A gas drying cartridge needs a port at each end that takes plain 6.35 mm steel tube, up to 0.08 mm oversize. The datum is the end face of the cartridge's 304L neck: 14 mm outside, 10 mm bore, outer edge bevelled 1 mm.

Requirements:
- Seal with standard 1/4 in twin ferrules. The front one is 9.2 mm across, with a 7 mm nose and a cone of 15° a side.
- Take a 7/16-20 UNF nut. Drawn up, it reaches 7.3 mm back from the port's mouth and must touch nothing there.
- The nut is tightened to 15 N m by hand spanner. None of that torque may reach the joint with the neck.
- Clear gas passage of at least 4.5 mm.
- Reach no more than 20 mm out from the datum.
- Permanent, helium-tight joint to the neck; 17.2 bar; 210 °C.
- 2,000 a year.

The torque settles the material. The relief behind the thread is, at its weakest, a ring of 9.5 mm outside and 6.45 mm inside, where 15 N m makes 113 MPa of shear, equal to 196 MPa in tension. Annealed 316L yields at about 170 MPa, so I turn it from cold-drawn 316L bar.

Thread, seat and socket are cut in one chucking to keep them concentric. The seat opens at 20° a side to 8.4 mm, blunter than the ferrule, so it cams the ferrule's nose into the tube. The socket is 6.45 mm across and 8 mm deep, and the step down to the 4.8 mm bore stops the tube.

The 9.5 mm stem keeps a drawn-up nut about 2 mm off the collar. Two milled flats on the 17 mm collar, 14.3 mm apart, let a spanner hold the torque off the weld. A 9.9 x 1 mm spigot centres the piece in the neck and melts into the weld.

CAD program (FreeCAD, mm):

```python
"""Fitting body. The collar's weld face is at z = 0 and the port opens upward."""

import math

import FreeCAD as App
import Part
from FreeCAD import Vector

SPIGOT_L = 1  # locates each weld and melts into its root, which leaves no crevice
SPIGOT_PLAY = 0.1
NECK_BORE = 10
EDGE = 0.2
COLLAR_D = 17
COLLAR_L = 6.5
COLLAR_AF = 14.3  # 9/16 in spanner
COLLAR_CHAMFER = 0.5
STEM_L = 9.5  # a nut that is pulled up 1 1/4 turns on tube stays over 2 off the collar
RELIEF_D = 9.5
RELIEF_L = 2
THREAD_D = 11.11
SOCKET_D = 6.45  # takes instrument tube to 0.08 over size
SOCKET_DEPTH = 8  # the tube enters the standard 15.2 from the snug nut's face
PORT_BORE = 4.8
SEAT_D = 8.4
SEAT_ANGLE = 20
NECK_SPIGOT_D = NECK_BORE - SPIGOT_PLAY
FITTING_L = COLLAR_L + STEM_L
THREAD_CHAMFER = (THREAD_D - RELIEF_D) / 2


def half_section(*points):
    """The face through (diameter, z) points, to be revolved about Z."""
    corners = [Vector(d / 2, 0, z) for d, z in points]
    return Part.Face(Part.makePolygon(corners + corners[:1]))


relief_end = COLLAR_L + RELIEF_L
seat_l = (SEAT_D - SOCKET_D) / 2 / math.tan(math.radians(SEAT_ANGLE))
section = half_section(
    (PORT_BORE, -SPIGOT_L),
    (NECK_SPIGOT_D - 2 * EDGE, -SPIGOT_L),
    (NECK_SPIGOT_D, -SPIGOT_L + EDGE),
    (NECK_SPIGOT_D, 0),
    (COLLAR_D - 2 * COLLAR_CHAMFER, 0),
    (COLLAR_D, COLLAR_CHAMFER),
    (COLLAR_D, COLLAR_L - COLLAR_CHAMFER),
    (COLLAR_D - 2 * COLLAR_CHAMFER, COLLAR_L),
    (RELIEF_D, COLLAR_L),
    (RELIEF_D, relief_end),
    (THREAD_D, relief_end + THREAD_CHAMFER),
    (THREAD_D, FITTING_L - THREAD_CHAMFER),
    (RELIEF_D, FITTING_L),
    # Ferrule seat, tube socket and gas bore
    (SEAT_D, FITTING_L),
    (SOCKET_D, FITTING_L - seat_l),
    (SOCKET_D, FITTING_L - SOCKET_DEPTH),
    (PORT_BORE, FITTING_L - SOCKET_DEPTH),
)
fitting = section.revolve(Vector(0, 0, 0), Vector(0, 0, 1), 360)

# Two spanner flats
fitting = fitting.common(Part.makeBox(COLLAR_AF, 2 * COLLAR_D, 3 * FITTING_L,
                                      Vector(-COLLAR_AF / 2, -COLLAR_D, -FITTING_L)))

result = fitting
Part.show(result)
```
